- Job: join a welding robot's pedestal to a concrete floor.
- Datum: centre of the column, which stands on the upper face. The column is 300 mm square with 16 mm corner radii.
- Floor side: installers use M20 anchors and need room for a socket beside the column.
- Room: 600 × 600 mm of floor, centred on the column.
- Load: 264 kg in all. When the arm crashes into its shoulder stop, the tipping moment at the floor is about 3.1 kN m, in any direction.
- Indoors, with spatter and dust; people step on it.
- 1,500 a year.

The tipping moment sets the spread of the anchors. On a 500 mm square plate with holes at ±205 mm, the far pair works 455 mm from the opposite edge: 3.1 kN m / (2 × 0.455 m) = 3.4 kN per anchor. The holes are 22 mm for M20, and their centres lie 55 mm outside the column's faces, which leaves room for a socket.

Each corner is a cantilever about 84 mm long from the column's corner, where the diagonal section is about 296 mm wide. At 20 mm thick, the stress is 3,400 × 84 / (296 × 20² / 6) = 14 MPa, low for S235, so the plate stays stiff without ribs.

S235 welds readily to the column. Laser cutting makes outline and holes in one step and needs no tool. The plan corners have a 20 mm radius, so that no sharp point faces people's feet.

CAD program (FreeCAD, mm):

```python
"""Floor plate. It lies on the floor at z = 0; the column's centre is at x = -26, y = 0, on the upper face at z = 20."""

import FreeCAD as App
import Part
from FreeCAD import Vector

COLUMN_X = -26
FLOOR_PLATE = 20
ANCHOR_HOLES = [(x, y) for x in (COLUMN_X - 205, COLUMN_X + 205) for y in (-205, 205)]  # M20 floor anchors

part = Part.makeBox(500, 500, FLOOR_PLATE, Vector(COLUMN_X - 250, -250, 0))
part = part.makeFillet(20, [e for e in part.Edges if e.BoundBox.ZLength > FLOOR_PLATE / 2])
part = part.cut([Part.makeCylinder(22 / 2, FLOOR_PLATE, Vector(x, y, 0)) for x, y in ANCHOR_HOLES])

result = part
Part.show(result)
```
